At each side of a camera gimbal, a hub joins the tilt shaft to a hanging 12 mm tube that carries the camera. Measure from the tilt axis on the shaft's flange, z toward the camera and y to the rear. The flange is 26 mm across, with an 11 mm pilot 2 mm long and four M3 x 8 screws on a 19 mm circle, tapped 4.5 mm deep. The tube's axis lies at y = 22, z = 11, and its top end is 12 mm above the tilt axis, with a 3.1 mm cross hole level with that axis. On the motor's side a 3 mm stop pin projects toward the flange at y = 18. Each hub carries 54 N in a hard landing; 2,000 a year.

The hub turns a round flange into a socket for an upright tube in as little length as it can. I mill it from 6061, 20 mm thick, mostly from the camera's side, then face it and drill it for the tube.

The four screw heads sink into wells that leave a 4 mm floor, so an M3 x 8 has 4 mm of thread in the flange. An 11 mm hole takes the pilot.

The tube's bore is 12.2 mm and 24 mm long, which leaves 0.1 mm all round for adhesive. A 3 mm dowel pressed through hub and tube holds the camera even if the bond fails. About 2.9 mm of metal stays between bore and inner face.

The stop pin has its own press hole. Both hubs get it, though only one uses it, so there is one part to make and stock.

The model, in CadQuery:

```python
"""Cradle hub. From the tilt axis on the flange's face, z toward the camera, y to the rear."""

import cadquery as cq

M2, M25, M3, M4 = 2, 2.5, 3, 4
CLEAR = {M2: 2.4, M25: 2.9, M3: 3.4, M4: 4.5}
HEAD_ROOM = 6.2
PIN_D = 3
TUBE_PLAY, PIN_SEAT = 0.2, PIN_D - 0.02  # tubes hold 0.1 each way; pressed m6 dowels
RAIL_D = 12
CLAMP_H = 9
SLIDE_BORE = RAIL_D + TUBE_PLAY
HOUSING_L = 26
SHIELD_T = 3
DRIVE_L = 34
FLANGE_PCD = 19
PILOT_D = 11
STOP_R = 18
SHIELD_TOP = HOUSING_L + SHIELD_T
WALL = 3
YOKE_IN = 112
TILT_X = YOKE_IN + WALL + SHIELD_TOP
CRADLE_X = TILT_X - DRIVE_L
HUB_T = 20
HUB_R = 14
POST_X = 99
POST_BACK = 22
POST_UP = 12

TILT_PIN = (0, STOP_R)

post = (POST_BACK, CRADLE_X - POST_X)

hub = (
    cq.Workplane("XY")
    .polyline([(-HUB_R, -HUB_R), (HUB_R, -HUB_R), (HUB_R, 6), (POST_UP, 12), (POST_UP, POST_BACK + CLAMP_H),
               (-POST_UP, POST_BACK + CLAMP_H), (-POST_UP, 12), (-HUB_R, 6)])
    .close()
    .extrude(HUB_T)
)
hub = hub.edges("|Z").edges(cq.selectors.BoxSelector((-HUB_R - 1, 5, -1), (HUB_R + 1, 13, HUB_T + 1))).fillet(10)
hub = hub.edges("|Z").edges(">Y").fillet(3)
hub = hub.edges("|Z").edges("<Y").fillet(HUB_R - 1)

hub = (
    hub.copyWorkplane(cq.Workplane("XY", origin=(0, 0, HUB_T)))
    .hole(PILOT_D)
    .polarArray(FLANGE_PCD / 2, 45, 360, 4)
    .cboreHole(CLEAR[M3], HEAD_ROOM, HUB_T - 4)
    .pushPoints([(0, POST_BACK)])
    .hole(PIN_SEAT)
)
hub = hub.cut(cq.Workplane("YZ").center(*post).circle(SLIDE_BORE / 2).extrude(HUB_R, both=True))
hub = hub.cut(cq.Workplane("XY").center(*TILT_PIN).circle(PIN_SEAT / 2).extrude(post[1]))

result = hub
```
